- Opens a knuckle of a robot hand against its closing line, so that the finger's joints share the curl. Datum: the hinge pin.
- Joint travel: 0 to 100° in three fingers, 0 to 90° in the thumb.
- Torque: 40 to 60 N mm at 90° of bend, and still some push when straight. The seats preload it by 5 to 22°.
- Room: a ring round the pin, from 8.9 to 12.7 across and 4.6 deep.
- One leg lies in a slot of the fixed side, up to 6.3 mm long. The other enters a hole in the moving link, whose face is 8.1 mm from the pin in the fingers and 9.6 in the thumb; the hole ends 12.8 from the pin.
- Bending must wind the coil tighter. With the fixed leg at the pocket's floor, that calls for a left-hand coil.
- Life: 50,000 strokes.
- 20 a year.

The torque band and the flat ring of room point to a torsion spring with few turns. Music wire of 0.8, with four turns when free and 4.27 at a mean diameter of 10.8 once wound up, gives E d⁴ / (64 D n) = 29 N mm a radian. At 90° plus the preload that makes 47 to 56 N mm.

The worst case is the thumb: 90° and 22° of preload, 56 N mm. The bending stress is 32 M / (π d³) = 1,110 MPa, about half of what such wire breaks at. The 50,000 strokes are still to be tested.

The coil is 11.6 across outside when wound up and opens to about 12.3 when free, so it never binds in the ring. Gaps of 0.05 between turns keep it 4.4 long.

Free, the legs stand in line, which makes the preload easy to set by the slot's angle. The fixed leg is 6 long. The moving one is 12.5, so it sits 4.4 deep in a finger's link and 2.9 in the thumb's.

Wire this thin is wound cold on a mandrel, without tooling of its own.

CAD program (CadQuery, mm):

```python
"""Knuckle spring."""

import cadquery as cq


class Torsion:
    def __init__(self, wire, coil, wound, legs, hand):
        self.wire = wire
        self.coil = coil
        self.wound = wound
        self.legs = legs
        self.hand = hand


TORSION_TURNS = 4
TORSION_GAP = 0.05
HINGE_SPRINGS = {
    "Palm spring": Torsion(1.1, 10.2, 19, (12, 10), -1),
    "Knuckle spring": Torsion(0.8, 10.8, 98, (6, 12.5), -1),
    "Little knuckle spring": Torsion(0.7, 9, 77, (6, 10.5), -1),
    "Thumb spring": Torsion(0.8, 11, 67, (6, 12.5), 1),
    "Middle spring": Torsion(0.7, 9, 74, (6, 11), 1),
    "End spring": Torsion(0.6, 8.5, 76, (6, 11), 1),
    "Little end spring": Torsion(0.5, 7, 55, (6, 10), 1),
}


def coil_turns(spring):
    return TORSION_TURNS + spring.wound / 360


name = "Knuckle spring"

spring = HINGE_SPRINGS[name]
pitch = spring.wire + TORSION_GAP
coil = cq.Wire.makeHelix(
    pitch,
    pitch * coil_turns(spring),
    spring.coil / 2,
    center=cq.Vector(0, 0, spring.wire / 2),
    lefthand=spring.hand < 0,
)
wound = (
    cq.Workplane("XZ", origin=(spring.coil / 2, 0, spring.wire / 2))
    .circle(spring.wire / 2)
    .sweep(cq.Workplane(obj=coil), isFrenet=True)
)

ends = sorted(wound.faces("%PLANE").vals(), key=lambda f: f.Center().z)
for end, length in zip(ends, spring.legs):
    leg = cq.Solid.extrudeLinear(end, end.normalAt() * length)
    wound = wound.union(cq.Workplane(obj=leg))

result = wound
```
